Inside a camera ball one part holds everything. Datum: the ball's centre, x forward, y left, z up. The shells leave a sphere of radius 37, cut flat at y ±30.

- Camera, 30 × 30, from x -26 to 14; M2 threads underneath at (±9, ±10). It slides in from the front, and its back must stay bare for cooling.
- Tilt motor on the right, its face at y -28: four M2 on a 19 circle, a 12 mm magnet through the middle, leads 11.3 behind it. A sensor disc, 27 across, lies on the inner side.
- Shell posts at y ±24, z ±20, their ends 3 apart about x 0, with M2 screws between.
- Controller, 30 × 34, underside at z 19.5, screws at (0, ±12.5).
- A 32 g balance weight standing on z -14, M2 at (14, 19) and (20, 19).
- A cable loom to be tied at the left.

The ball's 7 N and 60 mN m pass through. 300 a year.

So many seats in different directions would take many setups to machine. Printed in PA12 they come in one piece, and the loads are small: 60 mN m on the motor's four screws is 60 / (4 × 9.5) = 1.6 N each.

The core is a channel round the camera, open at front and back, with 2 mm floor and roof and 0.4 mm of play above. The camera is screwed to the floor, and its back stays free.

The right wall, 2 mm thick, is the motor's seat. It has a 13 mm hole for the magnet and a slot, open to the rear, into which the leads are laid.

A 3 mm flange, 54 × 46, crosses the channel and reaches the four shell posts. The shells' screws squeeze it, so motor, camera and shells become one body.

Two small pads lift the controller to z 19.5. A 2.5 mm shelf at the front left takes the balance weight, and a bar beside the roof takes the loom's cable tie.

The model, in CadQuery:

```python
"""Camera carrier."""

import cadquery as cq

CLEAR = {1.6: 1.9, 2: 2.3, 2.5: 2.8, 3: 3.3}  # clearance holes
PILOT = {1.6: 1.3, 2.2: 1.75}  # holes for thread-forming screws
DRIVE_H = 11
STATOR_PCD = 19
DRIVE_LEAD = 11.3
LEAD_HOLE = 5
DRIVE_SEAT = 2
ANGLE_BOARD_BORE = 13
TILT_FACE = -39
SHELL_PITCH = (48, 40)
RIB_T = 3
CAMERA_W = 30
CAMERA_PITCH = (18, 20)
INERTIAL_SIZE, INERTIAL_AT, INERTIAL_PITCH = (30, 34), (0, 0, 19.5), 25
WEIGHT_BAR = (12, 25)
WEIGHT_AT = (11, 22, -1.5)
WEIGHT_SCREWS = [(3, 3), (9, 3)]


def block(x0, x1, y0, y1, z0, z1):
    return cq.Workplane(origin=(x0, y0, z0)).box(x1 - x0, y1 - y0, z1 - z0, centered=False)


def drive_seat(on):
    """Holes for a gimbal motor's stator, which lies under the plane: shaft, screws and leads."""
    return (
        cq.Workplane(on)
        .circle(ANGLE_BOARD_BORE / 2)
        .polarArray(STATOR_PCD / 2, 45, 360, 4)
        .circle(CLEAR[2] / 2)
        .pushPoints([(0, DRIVE_LEAD)])
        .circle(LEAD_HOLE / 2)
        .extrude(DRIVE_SEAT)
    )


TILT_SEAT = TILT_FACE + DRIVE_H
TILT_DRIVE = cq.Plane((0, TILT_SEAT, 0), (0, 0, -1), (0, 1, 0))

half, (x, _, pad) = CAMERA_W / 2, INERTIAL_AT
pads = [(x, side * INERTIAL_PITCH / 2) for side in (1, -1)]
shelf_z, edge = WEIGHT_AT[2] - WEIGHT_BAR[1] / 2, INERTIAL_SIZE[1] / 2 + 0.5
shelf = cq.Plane((WEIGHT_AT[0], WEIGHT_AT[1], shelf_z), (1, 0, 0), (0, 0, -1))
roof = half + 2.4

rib = cq.Workplane("YZ").rect(54, 46).extrude(RIB_T / 2, both=True).edges("|X").fillet(3)
carrier = (
    block(-14, 14, TILT_SEAT, half, -half - 2, roof)
    .union(rib)
    .cut(block(-RIB_T, RIB_T, -edge, edge, roof, 24))
    .union(cq.Workplane(origin=(0, 0, roof)).pushPoints(pads).circle(4.6 / 2).extrude(pad - roof))
    .cut(block(-19, 15, TILT_SEAT + DRIVE_SEAT, 30, -half, half + 0.4))
    .union(block(-14, -9, half - 1, half + 2.8, -half - 2, roof))  # strap
    .union(block(0, 11, half + 2, half + 4.6, half + 0.4, roof))  # bar for a cable tie
    .union(block(0, 14, half - 1, half + 1.8, -half - 2, -half))
)

# shelf for the counterweight
carrier = carrier.union(
    cq.Workplane(origin=(0, 0, shelf_z - 2.5))
    .polyline([(0, half + 0.4), (23, half + 0.4), (23, 22), (18, 27), (0, 27)])
    .close()
    .extrude(2.5)
)
carrier = carrier.cut(block(-15, 15, half - 2, half + 0.4, -half, half + 0.4))
carrier = carrier.cut(
    cq.Workplane(shelf).pushPoints(WEIGHT_SCREWS).circle(CLEAR[2] / 2).extrude(2.5)
)

carrier = carrier.cut(drive_seat(TILT_DRIVE)).cut(
    block(-half, -DRIVE_LEAD, TILT_SEAT, TILT_SEAT + DRIVE_SEAT, -LEAD_HOLE / 2, LEAD_HOLE / 2)
)

carrier = carrier.cut(
    cq.Workplane("YZ").rarray(*SHELL_PITCH, 2, 2).circle(2.5 / 2).extrude(RIB_T, both=True)
)
for way in (1, -1):
    carrier = carrier.cut(
        cq.Workplane("YZ", origin=(way * RIB_T / 2, 0, 0))
        .rarray(*SHELL_PITCH, 2, 2)
        .circle(6.6 / 2)
        .extrude(way * (25 - RIB_T / 2))
    )

carrier = carrier.cut(
    cq.Workplane(origin=(0, 0, -half - 2))
    .rarray(*CAMERA_PITCH, 2, 2)
    .circle(CLEAR[2] / 2)
    .extrude(2)
)
carrier = carrier.cut(
    cq.Workplane(origin=(0, 0, half)).pushPoints(pads).circle(PILOT[1.6] / 2).extrude(pad - half)
)

result = carrier
```
